This part holds an upright thruster beside an underwater hull. Heights are from the underside of the hull's bottom plate, radii from the hull's axis. It fastens up against that underside with two M5 screws at 168 mm radius, 5.5° either side of its middle; they end in a plastic barrel that can shift 0.6 mm. The thruster's axis stands at 267 mm radius. Its spacer offers an upright face at 213 mm, with four M3 screws on a 19 mm square centred 159 mm up. The thruster's 6 mm cable runs inward through the middle of the upright, 116 mm up. Thrust is 40 N, up or down, and the thruster should stay within about 2 mm. The barrel's radius is 180 mm, and a cage ring lies 184 mm up. One in four also carries a sensor holder below, on two M4 threads at 186 mm radius, 20 mm either side. Fresh water; forty a year.

Thrust acts 56 mm outside the upright's middle, which puts a steady 2.3 N m into it. Strength is no issue: beside the slot, 33 mm of width carries 16 MPa. Stiffness sets the thickness. Over 159 mm a 5 mm upright with its slot leans about 1 mm, and the leg adds up to 0.5 mm. In 3 mm sheet both would be 4.6 times as much.

One angle of 5052, laser cut and bent once, replaces a welded or milled bracket. This alloy takes the 6.5 mm inner radius without cracking. Hard anodising protects it in the water.

It is 55 mm wide and ends 178 mm up, under the cage ring. The upright stands 28 mm clear of the barrel. A slot 22 × 93 mm lets the thruster's cable through and takes out 26 g. The M5 holes are Ø6.2, for the barrel's movement. All four have the sensor's M4 threads, so there is only one kind to make and stock.

CAD program (build123d, mm):

```python
"""Lift bracket. The solid's z = 0 is the underside of its leg, 5 below the underside of the bottom plate.
HULL_Z, PLATE_Z, BRACKET_Z and the LIFT heights count from the foot of the cage, 230 below the underside of that plate."""

import math
from build123d import *

CLEAR = {2: 2.4, 2.5: 2.9, 3: 3.4, 4: 4.5, 5: 5.5, 10: 10.2}
HULL_Z = 238
HULL_CLEAR = 6.2  # for M5 in metal that is bolted to the hull, which moves 0.6 on it with warmth and water
PLATE_T = 8
PLATE_BOLT_R = 168
LEG_BOLT_ANGLE = 5.5
PLATE_Z = HULL_Z - PLATE_T
PAD_X = 51
PAD_PITCH = 19
LIFT_R = 267
LIFT_Z = 389
BRACKET_T, BRACKET_BEND, BRACKET_CORNER, LEG_END = 5, 6.5, 5, 152
BRACKET_Z = PLATE_Z - BRACKET_T
SHIM_T = 3
LIFT_FACE, LIFT_W, LIFT_TOP = LIFT_R - PAD_X - SHIM_T, 55, 408
LIFT_SLOT_W, LIFT_SLOT_FROM, LIFT_SLOT_TO = 22, 263, 356
SENSOR_R = 182
HOLDER_EARS = [(4, -20), (4, 20)]
DOWN = (Align.CENTER, Align.CENTER, Align.MAX)


def polar(radius, angle):
    return radius * math.cos(math.radians(angle)), radius * math.sin(math.radians(angle))


def corners(length, width, centre=(0, 0)):
    return [(centre[0] + i * length / 2, centre[1] + j * width / 2) for i, j in ((-1, -1), (1, -1), (1, 1), (-1, 1))]


def on(z, points, turn=Location()):
    return [Pos(x, y, z) * turn for x, y in points]


LEG_HOLES = [polar(PLATE_BOLT_R, side * LEG_BOLT_ANGLE) for side in (-1, 1)]
PAD_HOLES = corners(PAD_PITCH, PAD_PITCH)


def holes(places, d, depth):
    """Holes that run down the z axis of each place."""
    with Locations(*places):
        Cylinder(d / 2, depth, align=DOWN, mode=Mode.SUBTRACT)


def bent_section(plane, points, thickness, radius):
    """A strip with its outer face through the points, that bends to the left."""
    with BuildSketch(plane) as section:
        ways = [(Vector(b) - Vector(a)).normalized() for a, b in zip(points, points[1:])]
        normals = [Vector(-way.Y, way.X) for way in ways]
        mitres = [normals[0], *((a + b) / (1 + a.dot(b)) for a, b in zip(normals, normals[1:])), normals[-1]]
        inner = [Vector(p) + m * thickness for p, m in zip(points, mitres)]
        with BuildLine():
            FilletPolyline(*points, radius=radius + thickness)
            FilletPolyline(*inner, radius=radius)
            Line(points[0], inner[0])
            Line(points[-1], inner[-1])
        make_face()
    return section.sketch


HOLDER_HOLES = [(SENSOR_R + x, y) for x, y in HOLDER_EARS]


def bracket_line(face, top):
    return [(LEG_END, 0), (face, 0), (face, top - BRACKET_Z)]


def pad_places(face, thruster_z):
    return [Pos(face, y, thruster_z - BRACKET_Z + z) * Rot(0, 90, 0) for y, z in PAD_HOLES]


def bracket(face, width, top, thruster_z):
    """An angle whose leg lies under the bottom plate; x is the distance from the hull's axis."""
    with BuildPart() as angle:
        side = bent_section(Plane.XZ, bracket_line(face, top), BRACKET_T, BRACKET_BEND)
        extrude(side, width / 2, both=True)
        fillet(angle.edges().filter_by(Axis.X).group_by(Axis.Z)[-1] + angle.edges().filter_by(Axis.Z).group_by(Axis.X)[0], BRACKET_CORNER)
        holes(on(BRACKET_T, LEG_HOLES), HULL_CLEAR, BRACKET_T)
        holes(pad_places(face, thruster_z), CLEAR[3], BRACKET_T)
    return angle.part


with BuildPart() as lift:
    add(bracket(LIFT_FACE, LIFT_W, LIFT_TOP, LIFT_Z))
    with BuildSketch(Plane.YZ.offset(LIFT_FACE)):
        with Locations((0, (LIFT_SLOT_FROM + LIFT_SLOT_TO) / 2 - BRACKET_Z)):
            SlotOverall(LIFT_SLOT_TO - LIFT_SLOT_FROM, LIFT_SLOT_W, rotation=90)
    extrude(amount=-BRACKET_T, mode=Mode.SUBTRACT)
    holes(on(BRACKET_T, HOLDER_HOLES), 4, BRACKET_T)

result = lift.part
```
